- Task: shear one No. 10 staple (9.4 mm wide, wire 0.5 mm) off its glued strip and drive it through paper with 120 N.
- Datum: pivot axis, mm. The blade rides on an arm that is 9.5° nose up from the magazine at rest and 1.7° at the end of the stroke.
- Arm: web underside 5.2 up; 11.2 between its walls. A peg of 1.6 diameter, 0.4 high, stands 37.5 ahead; a 2 mm screw with a 4.4 head clamps at 42 ahead.
- Magazine: 9.6 inside, 10.8 outside. The nose tabs' rear faces are 46.4 ahead, and the exit slot is 0.65 long.
- The stroke ends level with the magazine's underside, 4.0 below the pivot. With no staple loaded, the magazine's walls, 2.6 up, must stop the blade.
- 200,000 needed yearly.

The edge has to stay square while it shears steel wire, so I use C45 strip, stamped and bent soft, then hardened to 46 HRC, plated and baked.

It is 0.4 thick, thinner than one wire, and 9.2 wide at the tip: 0.2 a side in the magazine, and nearly the full crown. The tip sweeps along the nose tabs, 46.4 ahead.

A bend of 88.3° would stand the blade upright in the magazine at the end of the stroke. Its rear face would then be 45.83 ahead, and the second staple begins at 46.4 - 0.5 = 45.9, so the blade would press 0.07 into the strip. I therefore open the bend by 0.8°, to 89.1°. That sets the free tip 10.4 x tan 0.8° = 0.15 further forward, sprung against the nose tabs, and takes up the 0.07 at the staple's crown.

The column is about 10.4 long. Even with its tip taken as free it buckles only at π² x 210,000 x 0.049/(4 x 10.4²) = 235 N, against 120.

Above the tip the blade widens to 10.8. These shoulders land on the magazine's walls when no staple is there.

One bend, 0.6 inside, turns it into a foot under the arm. With the tip set forward, the load enters about 0.8 + 0.15 = 0.95 off the bend's tangent: 120 x 0.95/0.275 = 415 MPa, easy for this temper. A hole for the screw and one for the peg locate it.

The model, in CadQuery:

```python
"""Driver blade. On an empty stroke its shoulders land on the magazine's cheeks."""

from math import cos, radians, sin, sqrt, tan
import cadquery as cq

MAG_TILT, ARM_TILT = 4.5, 14
STROKE = 7.8
SPREAD = ARM_TILT - MAG_TILT  # arm over magazine, at rest
SHUT = SPREAD - STROKE  # the same, at the end of the stroke
SCREW_HOLE = 2.2
TOP_SCREWS = (-42, -4)
MAG_T = 0.6
MAG_BOTTOM = -4
NOSE = -47
CHEEK_TOP = 2.6
ARM_T = 0.8
ARM_TOP = 6
WEB = ARM_TOP - ARM_T
PEG_X = -37.5
PEG_HOLE = 1.7
BLADE_T, BLADE_R, BLADE_W, SHOULDER_W = 0.4, 0.6, 9.2, 10.8
BLADE_TIP = MAG_BOTTOM  # at the end of an empty stroke; a staple's crown meets the paper 0.3 sooner
BLADE_X = BLADE_T / 2 - sqrt((NOSE + MAG_T) ** 2 - BLADE_TIP**2)  # its tip sweeps along the nose tabs
BLADE_FREE = 0.8  # degrees by which the bend is opened: it springs the blade forward against them, and off the second staple at the end of the stroke
FOOT_W, FOOT_REAR = 10.3, -35.5
BLADE_FACE = [(FOOT_W / 2, 5, 0), (SHOULDER_W / 2, 4, 0.3), (SHOULDER_W / 2, CHEEK_TOP, 0), (BLADE_W / 2, CHEEK_TOP, 0.2), (BLADE_W / 2, BLADE_TIP, 0.3)]  # seen from the front


def turned(x, z, angle):
    """The point (x, z) swung about the pivot; a positive angle lifts the nose."""
    a = radians(angle)
    return x * cos(a) + z * sin(a), z * cos(a) - x * sin(a)


def level(x, height, angle):
    """The point at x on a line that passes the pivot at that height, with its nose lifted by angle."""
    return x, height / cos(radians(angle)) - x * tan(radians(angle))


KNEE = turned(*level(BLADE_X, WEB - BLADE_T / 2, SHUT), -SHUT)  # where the centre lines of foot and blade meet


def placed(x, z):
    """The point (x, z) of the upright blade, swung to its place under the arm and then forward about the knee."""
    x, z = turned(x, z, -SHUT)
    x, z = turned(x - KNEE[0], z - KNEE[1], BLADE_FREE)
    return KNEE[0] + x, KNEE[1] + z


# The foot, bent down into the top of the blade
front, rear = BLADE_X - BLADE_T / 2, BLADE_X + BLADE_T / 2
mitre = BLADE_T / 2 / tan(radians(90 - SHUT + BLADE_FREE) / 2)  # from the knee to the bend's sharp corners, along the foot
outer = (KNEE[0] - mitre, WEB)
inner = (KNEE[0] + mitre, WEB - BLADE_T)
foot = (
    cq.Workplane("XZ")
    .polyline([
        (FOOT_REAR, WEB),
        outer,
        placed(front, BLADE_FACE[0][1]),
        placed(rear, BLADE_FACE[0][1]),
        inner,
        (FOOT_REAR, WEB - BLADE_T),
    ])
    .close()
    .extrude(FOOT_W / 2, both=True)
    .edges(cq.selectors.NearestToPointSelector((outer[0], 0, outer[1])))
    .fillet(BLADE_R + BLADE_T)
    .edges(cq.selectors.NearestToPointSelector((inner[0], 0, inner[1])))
    .fillet(BLADE_R)
)

# The blade, drawn upright and then swung to its place
corners = BLADE_FACE + [(-y, z, r) for y, z, r in BLADE_FACE[::-1]]
blade = (
    cq.Workplane("YZ", origin=(BLADE_X, 0, 0))
    .polyline([(y, z) for y, z, r in corners])
    .close()
    .extrude(BLADE_T / 2, both=True)
)
for y, z, r in corners:
    if r > 0:
        blade = blade.edges(cq.selectors.NearestToPointSelector((BLADE_X, y, z))).fillet(r)
blade = blade.rotate((0, 0, 0), (0, 1, 0), -SHUT)
blade = blade.rotate((KNEE[0], 0, KNEE[1]), (KNEE[0], 1, KNEE[1]), BLADE_FREE)

web = cq.Workplane("XY", origin=(0, 0, WEB))
result = (
    foot.union(blade)
    .copyWorkplane(web)
    .pushPoints([(TOP_SCREWS[0], 0)])
    .hole(SCREW_HOLE)
    .copyWorkplane(web)
    .pushPoints([(PEG_X, 0)])
    .hole(PEG_HOLE)
)
```
